- One of two equal plates that hold a drone propeller's folding blades, one above and one below. Four rotors, so 2,400 a year.
- Datum: rotor axis.
- Motor hub: 20 mm pilot, four M4 screws on a 26 mm square.
- Blades: two, each turning 90° either way on an M6 bolt, 32 mm from the axis on opposite sides. The plates are kept 12 mm apart by spacers.
- At 2,800 rpm each blade pulls outward with 2.7 kN, shared by both plates.
- Unbalance shakes the whole aircraft, so pilot and pivots must sit true to each other.
- Pesticide mist and grit.

Each plate takes 1.35 kN from each blade, straight through from pivot to pivot. A flat strip of 6061-T6 does that with little weight. At 2.5 mm thick the bolt bears with 1,350 / (6 × 2.5) = 90 MPa. Across the pilot hole, the weakest section, 20 mm of width remains and sees 1,350 / (20 × 2.5) = 27 MPa.

The outline is 90 mm long and 40 mm wide in the middle, where the pilot and four 4.5 mm screw holes take material away. It narrows toward rounded ends, with 13 mm of metal beyond each pivot's centre.

The plate is the same on both faces and at both ends, so it can't be fitted wrongly.

Laser cutting gives the outline cheaply, but not holes true enough for balance. Pilot and 6.2 mm pivot holes are therefore cut 1 mm small and finished together in one jig. Then the plate is tumbled and anodised.

The model, in build123d:

```python
"""Hub plate."""

import math
from build123d import *

CLEAR = {3: 3.4, 4: 4.5, 5: 5.5, 6: 6.6}  # clearance holes
PILOT_D = 20
HUB_T = 2.5
HUB_BOLTS = 26
PIVOT_R = 32
PIVOT_HOLE = 6.2


def grid(dx, dy):
    return [(x, y) for x in (-dx / 2, dx / 2) for y in (-dy / 2, dy / 2)]


def both_sides(half):
    """Corners (x, y, radius) of an outline from those of its +Y half."""
    return half + [(x, -y, r) for x, y, r in reversed(half)]


def moved_in(corners, inset):
    """The corners of an anticlockwise outline, with every side moved inward."""
    out = []
    for before, (x, y, r), after in zip([corners[-1], *corners], corners, [*corners[1:], corners[0]]):
        a, b = Vector(x - before[0], y - before[1]).normalized(), Vector(after[0] - x, after[1] - y).normalized()
        step = Vector(-a.Y - b.Y, a.X + b.X) * (inset / (1 + a.dot(b)))
        out.append((x + step.X, y + step.Y, r and max(r - math.copysign(1, a.cross(b).Z) * inset, 0.5)))
    return out


def outline(corners, plane=Plane.XY, inset=0.0):
    """A sketch of an anticlockwise polygon with rounded corners."""
    corners = moved_in(corners, inset)
    with BuildSketch(plane) as sketch:
        Polygon(*[(x, y) for x, y, _ in corners], align=None)
        for x, y, r in corners:
            if r:
                fillet(sketch.vertices().sort_by_distance((x, y, 0))[0], r)
    return sketch.sketch


HUB_PLAN = both_sides([(PIVOT_R + 13, 11, 9), (14, 20, 20), (-14, 20, 20), (-PIVOT_R - 13, 11, 9)])

with BuildPart() as plate:
    extrude(outline(HUB_PLAN), HUB_T)
    Hole(PILOT_D / 2)
    with Locations(*grid(HUB_BOLTS, HUB_BOLTS)):
        Hole(CLEAR[4] / 2)
    with Locations((-PIVOT_R, 0), (PIVOT_R, 0)):
        Hole(PIVOT_HOLE / 2)

result = plate.part
```
